- Carries current from a plug into a motor's power socket; 120,000 a year, six to a motor.
- Datum: the floor of the socket's mouth, z = 0, positive towards the plug. The earth pin is moulded in 0.6 mm higher than the other five, to make first and break last.
- Plug: its contacts take a round pin of 1 mm and need about 3 mm of it above the floor.
- Lead: 0.5 mm² for phases and earth, 0.14 mm² for the brake, crimped to the pin's other end before moulding.
- Resin is moulded round pin and crimp, down to z -7.2. Neighbouring pins are 2.7 mm away and need at least 0.8 mm of resin between them.
- The pin mustn't pull out with the plug or push in.
- 2.6 A continuous, 8.5 A peak, about 100 °C.
- Contact must stay good over years of rest.

A small round part in six-figure numbers is cold-headed, here from soft 1.5 mm wire: one blow extrudes the pin, a second upsets the collar, and the crimp bore is then drilled. Brass C260 heads well and conducts well. Gold over nickel keeps the contact clean.

The pin stands 2.9 mm above the floor (as earth pin 3.5 mm), with a tapered tip to find the plug. Its section is 0.785 mm², so it carries 3.3 A/mm² continuously and 11 at peak.

A collar of 1.8 mm, from z -1.7 to -2.2, locks it in the resin both ways. It leaves 2.7 - 1.8 = 0.9 mm between neighbours.

Below the collar a barrel of 1.5 mm runs to z -5. Its bore is 1 mm wide and 2.4 mm deep, with walls of 0.25 mm that fold easily in the crimp. The barrel ends 2.2 mm inside the resin.

One pin serves both leads. The thin brake lead is loose in this bore, so its crimp must be proved by a pull test.

The part in CadQuery (millimetres):

```python
"""Contact pin."""

import cadquery as cq

POWER_PIN = (1, 2.9, 1.8, -1.7, -2.2, 1.5, -5, 1, 2.4)


def pin_profile(d, tip, collar, high, low, barrel, end, bore, deep):
    """z = 0 is the floor of the socket."""
    return [(0, end + deep), (bore / 2, end + deep), (bore / 2, end), (barrel / 2, end), (barrel / 2, low), (collar / 2, low), (collar / 2, high),
            (d / 2, high), (d / 2, tip - 0.4 * d), (d / 4, tip), (0, tip)]


sizes = POWER_PIN

pin = (
    cq.Workplane("XZ")
    .polyline(pin_profile(*sizes))
    .close()
    .revolve(360, (0, 0, 0), (0, 1, 0))
)

result = pin
```
